- Top of a small outrunner's bell: it joins the shaft to the magnet ring and carries the propeller's seat.
- Heights are from the motor's mounting face, on its axis.
- Shaft: 2.02 mm across from z 7.7 to 10.1, above a 2.8 mm flange whose top is at z 7.7.
- Magnet ring: 12.4 mm bore, 13.7 mm outside, upper end at z 7.7.
- Twelve magnets stand inside the ring, each 25 degrees wide, between radii 5.7 and 6.2 mm, from z 3.7 to 6.9. They must be evenly spaced.
- Stator: 11 mm across up to z 6.8. Its coils rise to z 7.6 inside a radius of 4.9 mm.
- The propeller's hub, 4.2 mm across at its foot, sits at z 10.2.
- 7 mN m, up to 50,000 rpm, and no separate balancing. Air must pass through to the coils.
- Quantity: 8,000 a year.

With no balancing step, the geometry has to keep the bell true. The shaft bore, spigot and crown are therefore turned in one chucking, from 6061-T6 for low mass. The bore is 2.00 mm, a 0.02 mm press on the shaft, and the cap comes down on the flange.

The spigot is 12.43 mm, a 0.03 mm press in the ring. It is solid for 0.8 mm, then runs on for 1.2 mm as a comb of twelve teeth. Together they square the ring over 2 mm. Each gap in the comb is 25.5 degrees wide, so a magnet can sit only about 0.03 mm off its place.

The hollow underneath reaches z 8.9, which is 1.3 mm above the coils. Two wide and two narrow windows are milled through the crown for air, with a 0.6 mm rim left above the ring. Two 1.6 mm holes flank the hub.

The part in OpenSCAD (millimetres):

```openscad
// Rotor cap.

$fn = 96;
eps = 0.01;

STATOR_D = 11;
BELL_D = 13.7;
RING_Z = 3.1;
RING_H = 4.6;
RING_WALL = 0.65;  // carries the magnets' flux under the steel's knee
RING_BORE = BELL_D - 2 * RING_WALL;
POLES = 12;
AIR_GAP = 0.2;
MAGNET_ARC = 25;
MAGNET_BORE = STATOR_D + 2 * AIR_GAP;
SPIGOT_D = RING_BORE + 0.03;
SPIGOT_H = 0.8;
RIM_T = 0.6;
RIM_BORE = 11;
SEAT_Z = 10.2;
// the spigot runs on as a comb: it squares the ring, and spaces the magnets within 0.03, which keeps the bell in balance
COMB_H = 1.2;
COMB_ARC = MAGNET_ARC + 0.5;
CAP_Z = RING_Z + RING_H;
CAP_FOOT = CAP_Z - SPIGOT_H - COMB_H;
CROWN_D = 8;
CROWN_DROP = 1;
CAP_ROOM_Z = 8.9;
CAP_HUB_D = 3.4;
// centre's distance from the axis, radius
WIDE_WINDOW = [7, 4.6];
NARROW_WINDOW = [7, 2.9];
CAP_WINDOWS = [
    for (way = [1, -1]) [0, way * WIDE_WINDOW[0], WIDE_WINDOW[1]],
    for (way = [1, -1]) [way * NARROW_WINDOW[0], 0, NARROW_WINDOW[1]]
];
PROP_SCREW = 1.6;
CAP_HOLES = [[2.8, 0], [-2.8, 0]];
CAP_BORE = 2;
EDGE = 0.15;

spigot = SPIGOT_D / 2;
bore = CAP_BORE / 2;

// A piece of a ring, centred on x.
module sector(inner, outer, height, arc) {
    rotate([0, 0, -arc / 2])
        rotate_extrude(angle = arc)
            translate([inner, 0])
                square([outer - inner, height]);
}

difference() {
    rotate_extrude()
        polygon([
            [bore, CAP_Z + EDGE],
            [bore + EDGE, CAP_Z],
            [CAP_HUB_D / 2, CAP_Z],
            [CAP_HUB_D / 2, CAP_ROOM_Z],
            [RIM_BORE / 2, CAP_ROOM_Z],
            [RIM_BORE / 2, CAP_Z],
            [MAGNET_BORE / 2, CAP_Z],
            [MAGNET_BORE / 2, CAP_FOOT],
            [spigot - EDGE, CAP_FOOT],
            [spigot, CAP_FOOT + EDGE],
            [spigot, CAP_Z],
            [BELL_D / 2, CAP_Z],
            [BELL_D / 2, SEAT_Z - CROWN_DROP],
            [CROWN_D / 2, SEAT_Z],
            [bore, SEAT_Z]
        ]);

    for (i = [0 : POLES - 1])
        rotate([0, 0, i * 360 / POLES])
            translate([0, 0, CAP_FOOT - eps])
                sector(RIM_BORE / 2, BELL_D / 2, COMB_H + eps, COMB_ARC);

    for (window = CAP_WINDOWS)
        translate([window[0], window[1], CAP_Z + RIM_T])
            cylinder(r = window[2], h = SEAT_Z);

    for (hole = CAP_HOLES)
        translate([hole[0], hole[1], CAP_Z])
            cylinder(d = PROP_SCREW, h = SEAT_Z - CAP_Z + eps);
}
```
